The fascia is the visible front of a wall charger's removable cover, in sun and rain, −20 to +50 °C. Make 20,000 a year. Datum: wall z = 0, centreline x = 0, lower edge y = 0; mm.

- Side cheeks, bonded on: they set the profile. Front plane z = 130; the top slopes back at 31° to y = 420. Front-top radius 16, other visible corners 19. The joint lies 2 inside sides that bow from 200 wide at mid-height to 187 at the ends. Each cheek has a locating rib 2.6 inside the profile.
- Housing behind: face at z = 122, dipping to 107 between y = 170 and 108. A 1.5 thick control panel covers it above y = 236 to 257 and must show up to y = 350.
- Socket ring: 100 across, centred at y = 193, tilted 35° down. The plug comes from below and in front.
- Fixing: two M3 screws from below, x ±50, z = 107.

Sunlight decides the material: ASA keeps its colour and gloss outdoors without paint. The fascia is injection moulded in a polished cavity with a 2.5 mm skin.

One window, 116 wide and 236 high, shows both the control panel and the socket ring. At the ring it leaves about 6 mm on each side. A bevel leads from the front plane down to the housing and stops 0.3 mm short of it, so its edge doesn't rest on the housing's face. Toward the bottom the bevel runs out over a curved ramp, which gives the plug and its cable room.

The bevel's front edge is rounded by 2 mm, and the roots behind it by 1.25 mm.

The lower lip ends at z = 111, too far forward for the screws. Two tabs, 14 mm wide, carry it back to z = 101 around 3.4 mm holes. One slide forms both holes. The gate lies on a side edge, which a cheek hides.

CAD program (build123d, mm):

```python
"""Fascia."""

from functools import cache
from math import radians, tan
from build123d import *

WIDTH, HEIGHT, DEPTH = 200, 420, 130
DRAFT = 1
LEAST_DRAFT = 0.55
ROOT = 1.25
SKIN = 2.5
COVER_BACK = 56
SLOPE, PEAK_R, KNEE_R = 31, 19, 16
TOP_PEAK, LOW_PEAK = COVER_BACK + PEAK_R, DEPTH - PEAK_R
BOW = 6.5
CHEEK = 2
RECESS_RIM = (361, (53, 350), (63, 215), (44, 30), 26, 10)
RECESS_FLOOR = (321, (39, 316), (44, 215), (37, 40), 37, 6)
WINDOW = (350, (49, 341), (58, 228), (48, 121), 114, 8)
RAMP, RECESS_BLEND = ((46, DEPTH), (87, 124), (128, 111.5)), 2
COVER_SCREWS = [(x, 107) for x in (-50, 50)]
BOX_Y = 205
SPLIT = 62
FACE = 122
FACE_LOW = 107
DIP = (108, 170)
DIP_R = (30, 150)
PANEL = 1.5
PANEL_FOOT = (52, 236)


def prism(sketch, z0, z1, draft=0):
    """The sketch from z0 to z1, narrowing toward z1 by the draft."""
    with BuildPart() as p:
        with BuildSketch(Plane.XY.offset(z0)):
            add(sketch)
        extrude(amount=z1 - z0)
        if draft:
            sides = [f for f in faces() if abs(f.normal_at().Z) < 0.5]
            add(p.part.solid().draft(sides, Plane((0, 0, z0), z_dir=(0, 0, z1 - z0)), draft), mode=Mode.REPLACE)
    return p.part


def plate(w, h, r, x=0, y=0):
    with BuildSketch() as s, Locations((x, y)):
        RectangleRounded(w, h, r) if r else Rectangle(w, h)
    return s.sketch


def posts(places, d, z0, z1, draft=0):
    """Round bosses or holes, d across at z0."""
    with BuildPart() as p:
        with BuildSketch(Plane.XZ):
            Polygon((0, z0), (d / 2, z0), (d / 2 - abs(z1 - z0) * tan(radians(draft)), z1), (0, z1), align=None)
        revolve(axis=Axis.Z)
    return [Pos(at) * p.part for at in places]


def level(part, z):
    """The flat faces at a height."""
    return part.faces().filter_by(Plane.XY).filter_by_position(Axis.Z, z - 0.01, z + 0.01)


def roots(part, z):
    """The edges round all that stands on those faces."""
    return [e for f in level(part, z) for w in f.inner_wires() for e in w.edges()]


def across(sketch, width=WIDTH + 10):
    """A side view, drawn in (Y, Z), extruded across the product."""
    with BuildPart() as p:
        with BuildSketch(Plane.YZ):
            add(sketch)
        extrude(amount=width / 2, both=True)
    return p.part


def figure(*corners):
    with BuildSketch() as s:
        Polygon(*corners, align=None)
    return s.sketch


def side_view(inset=0):
    """The cover's rounded parallelogram."""
    tip = PEAK_R / tan(radians(45 - SLOPE / 2)) - PEAK_R
    fall = (DEPTH - COVER_BACK) * tan(radians(SLOPE))
    with BuildSketch() as s:
        Polygon((fall - tip, COVER_BACK), (HEIGHT + tip, COVER_BACK), (HEIGHT + tip - fall, DEPTH), (-tip, DEPTH), align=None)
        fillet(vertices().sort_by(Axis.X)[1:3], KNEE_R)
        fillet([v for v in vertices() if not 0 < v.X < HEIGHT], PEAK_R)
        if inset:
            offset(amount=-inset)
    return s.sketch


@cache
def bow(inset, past=10):
    """All that lies between the bowed sides, which close in slightly toward the front."""
    sag = BOW * (1 + 2 * past / HEIGHT) ** 2
    x = WIDTH / 2 - inset + past * tan(radians(LEAST_DRAFT))
    with BuildSketch() as s:
        with BuildLine():
            for side in (-1, 1):
                ThreePointArc((side * (x - sag), -past), (side * x, HEIGHT / 2), (side * (x - sag), HEIGHT + past))
            for y in (-past, HEIGHT + past):
                Line((sag - x, y), (x - sag, y))
        make_face()
    return prism(s.sketch, COVER_BACK - past, DEPTH + past, LEAST_DRAFT)


def shield(top, shoulder, waist, foot, bottom, r, grow=0):
    """Four arcs with round corners."""
    right = [(x + grow, y + way * grow) for (x, y), way in ((shoulder, 0.8), (waist, 0), (foot, -0.8))]
    left = [(-x, y) for x, y in right]
    with BuildSketch() as s:
        with BuildLine():
            for arc in (right, left, (right[0], (0, top + grow), left[0]), (right[2], (0, bottom - grow), left[2])):
                ThreePointArc(*arc)
        make_face()
        fillet(vertices(), r + grow)
    return s.sketch


def behind_face(lift=0):
    """All behind the housing's face, which dips under the socket to make room for the plug."""
    with BuildSketch() as s:
        Polygon((0, 0), (HEIGHT, 0), (HEIGHT, FACE), (DIP[1], FACE), (DIP[0], FACE_LOW), (0, FACE_LOW), align=None)
        for y, r in zip(DIP, DIP_R):
            fillet(vertices().filter_by_position(Axis.X, y - 1, y + 1), r)
    return Pos(Z=lift) * across(s.sketch)


def recess(grow=0):
    """The fascia's bevelled hollow, which runs out downward over a ramp."""
    with BuildPart() as p:
        for z, outline in ((DEPTH, RECESS_RIM), (FACE_LOW, RECESS_FLOOR)):
            with BuildSketch(Plane.XY.offset(z)):
                add(shield(*outline, grow))
        loft(ruled=True)
        with BuildSketch(Plane.YZ):
            with BuildLine():
                ThreePointArc(*RAMP)
                Polyline(RAMP[2], (RAMP[2][0], SPLIT), (0, SPLIT), (0, DEPTH + 3), RAMP[0])
            make_face()
        extrude(amount=WIDTH / 2, both=True, mode=Mode.SUBTRACT)
    return p.part


def window():
    return prism(shield(*WINDOW), DEPTH + 1, FACE_LOW, DRAFT)


def from_below(places, d, y0, y1):
    """Upright holes at (X, Z)."""
    return [Rot(X=90) * post for post in posts(places, d, -y1, -y0)]


def under_fascia(gap):
    """The housing's face with the control panel on it."""
    return behind_face(gap) + prism(plate(WIDTH, HEIGHT, 0, y=PANEL_FOOT[1] - gap + HEIGHT / 2), 0, FACE + PANEL + gap)


with BuildPart() as bevel:
    add(Pos(Z=-SKIN) * recess(1))
    add(prism(shield(*WINDOW, 1.5), DEPTH - SKIN, FACE_LOW, DRAFT))
    add(under_fascia(0.3), mode=Mode.SUBTRACT)
with BuildPart() as p:
    add(across(side_view() - side_view(SKIN)))
    add(across(figure((-1, LOW_PEAK), (BOX_Y, LOW_PEAK), (BOX_Y, TOP_PEAK + 0.5), (HEIGHT + 1, TOP_PEAK + 0.5), (HEIGHT + 1, 0), (-1, 0))), mode=Mode.SUBTRACT)
    add(bow(CHEEK), mode=Mode.INTERSECT)
    add(bevel.part)
    add(recess(), mode=Mode.SUBTRACT)
    add(window(), mode=Mode.SUBTRACT)
    for x, z in COVER_SCREWS:
        add(prism(plate(14, SKIN, 0, x, SKIN / 2), LOW_PEAK, z - 6, LEAST_DRAFT))
    add(from_below(COVER_SCREWS, 3.4, -1, SKIN + 1), mode=Mode.SUBTRACT)
    front = faces().filter_by(Axis.Z).sort_by(Axis.Z)[-1]
    fillet([e for e in front.inner_wires()[0].edges() if e.center().Y > RAMP[0][0] + 1], RECESS_BLEND)
    lip = edges().sort_by_distance((0, WINDOW[4] - SKIN, RAMP[2][1] + SKIN))[0]
    fillet([lip, *[e for e in roots(p, DEPTH - SKIN) if e.center().Y > RAMP[0][0] + 1]], ROOT)

result = p.part
```
